Two straps hold a patient's foot down in an open boot, and something must spread their pull over the instep. We need 2,000 of these a year.

Measured along the sole from the heel's centre, the straps cross at 78 and 124 mm. They are cloth, 38 mm wide and 1 mm thick, or 3 mm at the free end, which carries hook tape. The top of your part lies 71 mm above the boot's back face. The boot is 104 mm wide, and the straps slope down to its sides at about 40°. A soft pad goes between your part and the foot.

The pull is about 60 N in all. When the straps are opened, your part must stay on them, yet the straps have to pull out for washing. It may run from 45 to 175 mm along the sole.

An instep is roughly a cylinder, so a sheet curved one way is enough. I cut 2 mm ABS on a steel-rule die and bend it hot over a form, which needs no injection mould.

The outer face has a 45 mm radius over 40° to each side, then 18 mm flat wings that lie along the straps' slope. The plate is 106 mm long and about 85 mm across, so it stays within the boot's width. Its corners are rounded to 16 mm.

Each strap is threaded through two slots, 6 x 40 mm, and passes under the 14 mm bridge between them. The plate then hangs on the open straps, and the straps still pull out. For that the pad needs a window under the bridges and slots, 26 mm across and 84 mm long; an unbroken pad would shut them. The slots leave 6 mm between the two straps and 3 mm at the plate's heel end; that narrow end needs a pull test. There is also a 6 mm hole on the crest near the toe end.

The model, in CadQuery:

```python
"""Instep plate.

The origin is on the crest of the outer face, midway along the plate: 108 mm from the heel's centre and 71 mm above
the boot's back face. x runs toward the toes, and z away from the sole.
"""

import math
import cadquery as cq

PAD_T = 2
BRIDGE_W = 14
BRIDGE_SLOT = 6
BOOT_STRAP_W = 38
BOOT_STRAP_XS = (78, 124)
INSTEP_X = 108
INSTEP_L = 106
INSTEP_R = 45
INSTEP_ANGLE = 40
INSTEP_WING = 18
INSTEP_HOLE_D, INSTEP_HOLE_X = 6, 39
SIDES = (-1, 1)


def sin(degrees):
    return math.sin(math.radians(degrees))


def cos(degrees):
    return math.cos(math.radians(degrees))


def arch(length, radius, angle, wing, t):
    """A curved plate with two flat wings and round corners. radius is that of the outer face, whose crest is on z = 0."""

    def point(side, r, along=0):
        """The end of the bend of radius r, or a point further along the wing."""
        return side * (r * sin(angle) + along * cos(angle)), r * cos(angle) - along * sin(angle) - radius

    inner = radius - t
    return (
        cq.Workplane("YZ")
        .moveTo(*point(-1, radius, wing))
        .lineTo(*point(-1, radius))
        .threePointArc((0, 0), point(1, radius))
        .lineTo(*point(1, radius, wing))
        .lineTo(*point(1, inner, wing))
        .lineTo(*point(1, inner))
        .threePointArc((0, -t), point(-1, inner))
        .lineTo(*point(-1, inner, wing))
        .close()
        .extrude(length / 2, both=True)
        .faces("<Y or >Y")
        .edges("#X")
        .fillet(wing - 2)
    )


def fan(length, radius, angle):
    """Cuts a slot square through a sheet that is arched about the x axis, angle to each side of its crest."""
    half_width = 2 * radius * sin(angle) / cos(angle)
    return (
        cq.Workplane("YZ")
        .polyline([(0, 0), (half_width, 2 * radius), (-half_width, 2 * radius)])
        .close()
        .extrude(length / 2, both=True)
    )


INSTEP_STRAP_XS = [x - INSTEP_X for x in BOOT_STRAP_XS]

plate = arch(INSTEP_L, INSTEP_R, INSTEP_ANGLE, INSTEP_WING, PAD_T)

# Cuts a slot on each side of the plate's crest for each strap.
slot = fan(BOOT_STRAP_W + 2, INSTEP_R, math.degrees(BRIDGE_SLOT / 2 / INSTEP_R))
slot_angle = math.degrees((BRIDGE_W + BRIDGE_SLOT) / 2 / INSTEP_R)
for x in INSTEP_STRAP_XS:
    for side in SIDES:
        plate = plate.cut(slot.rotate((0, 0, 0), (1, 0, 0), side * slot_angle).translate((x, 0, -INSTEP_R)))

result = plate.copyWorkplane(cq.Workplane("XY")).moveTo(INSTEP_HOLE_X, 0).hole(INSTEP_HOLE_D)
```
